The drone's battery is switched on by a key in its rear cap. Design the key.

Datum: centre of the opening, on the cap's inner face. The opening is 10.4 mm wide and 8.4 mm high with 2 mm corners, and the wall is 1 mm thick. The switch's tip lies 3.6 mm behind the inner face, on the centre. At the same height, starting 8.6 mm to port, a light guide 3.2 mm high lies against the wall. Above it, from 1.8 to 6.5 mm over the centre, the inner face is free for 30 mm to port.

A finger must find the key without looking, but it must not be pressed by the bag. It may not rattle or fall out. The battery's housing has to be rated V-0, and this is part of it. 100,000 a year.

V-0 rules the material, so the key is moulded in the same class of PC-ABS as a battery case. To avoid a separate spring and guide, it hangs on its own leaf.

The key is 10 x 8 mm, 0.2 mm clear all round, and stands about 0.3 mm out of the wall: enough to feel, too little to catch. A flange 12 x 10 mm behind the opening keeps it in.

The leaf is 1.8 mm wide, 1 mm thick and 13 mm long. It runs to port just above the light guide and ends in a 5 mm root that is bonded to the wall. The root is 0.3 mm thicker, which holds the flange off the wall.

A tapered plunger ends 0.4 mm before the switch, so tolerances cannot hold it down. Bending the leaf that far takes only about 0.06 N and 4 MPa; the finger feels the switch.

CAD program (FreeCAD, mm):

```python
"""Power button."""

import math

import FreeCAD as App
import Part
from FreeCAD import Vector

BUTTON = (10.4, 8.4)
BUTTON_LEAF, BUTTON_GAP = (19, -3.8, -2), 0.4  # its root and edges; from plunger to switch


def tan(degrees):
    return math.tan(math.radians(degrees))


def slab(x0, x1, y0, y1, z0, z1, r=0.0):
    box = Part.makeBox(x1 - x0, y1 - y0, abs(z1 - z0), Vector(x0, y0, min(z0, z1)))
    if not r:
        return box
    upright = [e for e in box.Edges if e.BoundBox.XLength < 0.01 and e.BoundBox.YLength < 0.01]
    return box.makeFillet(r, upright)


def make_power_button():
    """A key on a leaf, whose root is bonded into the cap.

    The origin is the key's centre on the flange's front, 0.4 mm behind the cap's inner face: 0.3 mm for the root's step and about 0.1 mm for adhesive.
    x points to port, y down and z out through the wall.
    """
    (w, h), (root, *edges) = BUTTON, BUTTON_LEAF
    key = slab(-w / 2 + 0.2, w / 2 - 0.2, -h / 2 + 0.2, h / 2 - 0.2, 0, 1.7, r=1.8)
    flange = slab(-w / 2 - 0.8, w / 2 + 0.8, -h / 2 - 0.8, h / 2 + 0.8, 0, -1, r=2.5)
    leaf = slab(w / 2 - 1, root, *edges, 0, -1)
    foot = slab(root, root + 5, *edges, 0.3, -1)
    high = 3.2 - BUTTON_GAP - 0.5
    plunger = Part.makeCone(1.3, 1.3 - high * tan(2), high, Vector(0, 0, -0.5), Vector(0, 0, -1))  # presses the switch
    return flange.multiFuse([key, leaf, foot, plunger]).removeSplitter()


result = make_power_button()
Part.show(result)
```
